Job: seal the lid of an oil tank against splashing oil and hall dust. There is no pressure inside.

The datum is the tank's middle. Tank rim and lid are both 600 x 400 outside with 6 mm corners. The rim is folded outward from walls 540 x 340 outside, and its top is flat only from 4 mm outside those walls. Twelve M6 screws clamp the joint: five along each long side at x = 0, ±142.5 and ±285, y = ±185, and one in the middle of each short side at x = ±285, y = 0. The lid is 3 mm steel and also carries about 75 kg. Squeezed, the joint should be 1 mm thick, as the heights above it count on that. Mineral oil, up to 60 °C. 300 a year, with no money for a cutting die.

Oil-resistant NBR sheet, cut flat by the laser, needs no die. I take 1.2 mm sheet, which the screws squeeze by 0.2 to the 1 mm that the joint allows.

The outline follows the lid, 600 x 400 with 6 mm corners, so the edges line up. The inner edge is 548 x 348, exactly where the rim becomes flat; further in, the rubber would hang over the bend without being clamped.

That leaves a band 26 wide, in one piece, so there are no joints at the corners to leak. The twelve holes are 6.6. They leave 7.7 mm of rubber between hole and inner edge, and 11.7 outside, so each screw is sealed all round.

The part in build123d (millimetres):

```python
"""Lid gasket."""

from build123d import *

CLEAR = {3: 3.4, 4: 4.5, 5: 5.5, 6: 6.6, 8: 9, 10: 11, 16: 18.5}
GASKET_SHEET = 1.2
BEND_R = 4
TANK_L = 540
TANK_W = 340
RIM = 30
CORNER_R = 6
LID_L = TANK_L + 2 * RIM
LID_W = TANK_W + 2 * RIM
LID_SCREW_X, LID_SCREW_Y = (TANK_L + RIM) / 2, (TANK_W + RIM) / 2
LID_SCREWS_FRONT, LID_SCREWS_BACK = ([(k * LID_SCREW_X / 2, s * LID_SCREW_Y) for k in (-1, 0, 1)] for s in (-1, 1))
LID_SCREWS_END = [(s * LID_SCREW_X, k * LID_SCREW_Y) for s in (-1, 1) for k in (-1, 0, 1)]
LID_SCREWS = LID_SCREWS_FRONT + LID_SCREWS_BACK + LID_SCREWS_END
CUT = Mode.SUBTRACT

with BuildPart() as p:
    with BuildSketch():
        RectangleRounded(LID_L, LID_W, CORNER_R)
        RectangleRounded(TANK_L + 2 * BEND_R, TANK_W + 2 * BEND_R, CORNER_R, mode=CUT)
        with Locations(*LID_SCREWS):
            Circle(CLEAR[6] / 2, mode=CUT)
    extrude(amount=GASKET_SHEET)

result = p.part
```
